The live conductor of a hair straightener's cord ends in a pin that turns with the cord, while a fixed spring leaf slides on it. Positions in mm along the swivel's axis, forward from the handle's rear end.

- The conductor, 0.75 mm² of fine strands, arrives from behind on the axis, at about -1.5. It must be joined before any plastic is moulded.
- A plastic journal is then moulded round the pin. It ends at 9.6 and fills a neutral ring with a 6.0 bore, which ends at 7.4.
- The leaf presses from one side at 12.1. It is pushed on over the pin's front end during assembly.
- A fixed board stands at 23.7.

The pin must neither slide nor work loose in the plastic. The cord's pull is taken elsewhere. It carries 1.3 A and should resist wear and tarnish. 50,000 are needed a year.

At this number a headed pin beats a turned one: no chips, and the cup for the conductor is formed in one blow. That needs a ductile metal, so the pin is brass C260, nickel plated for the sliding contact.

It is 2.5 mm in diameter and runs from -1.5 to 15. That leaves 5.4 mm bare in front of the journal, with the leaf's line of contact near the middle, and 8.7 mm to the board. Inside the neutral ring, 1.75 mm of solid plastic separates the poles.

The cup at the rear is 1.4 mm wide and 3.5 mm deep. It takes the strands with little slack, and its 0.55 mm wall can be crimped on them, so no solder has to survive the moulding.

A rolled groove from 4 to 5.2, 0.2 mm deep, fills with plastic and stops the pin from sliding. A 0.4 mm chamfer at the front lifts the leaf on.

The model, in FreeCAD:

```python
"""Swivel pin. The live core is crimped into the cup at its rear."""

import FreeCAD as App
import Part
from FreeCAD import Vector

PIN_D, PIN_X, PIN_CUP, PIN_GROOVE = 2.5, (-1.5, 15), (1.4, 3.5), (2.1, 4, 5.2)

r, (x0, x1), (groove, g0, g1), (cup, deep) = PIN_D / 2, PIN_X, PIN_GROOVE, PIN_CUP

# the outline (x, radius), revolved about the x axis
outline = [
    (x0 + deep, 0), (x0 + deep, cup / 2), (x0, cup / 2), (x0, r),
    (g0, r), (g0, groove / 2), (g1, groove / 2), (g1, r),
    (x1 - 0.4, r), (x1, r - 0.4), (x1, 0),
]
points = [Vector(x, y, 0) for x, y in outline]
profile = Part.Face(Part.makePolygon(points + [points[0]]))
pin = profile.revolve(Vector(0, 0, 0), Vector(1, 0, 0), 360)

result = pin
Part.show(result)
```
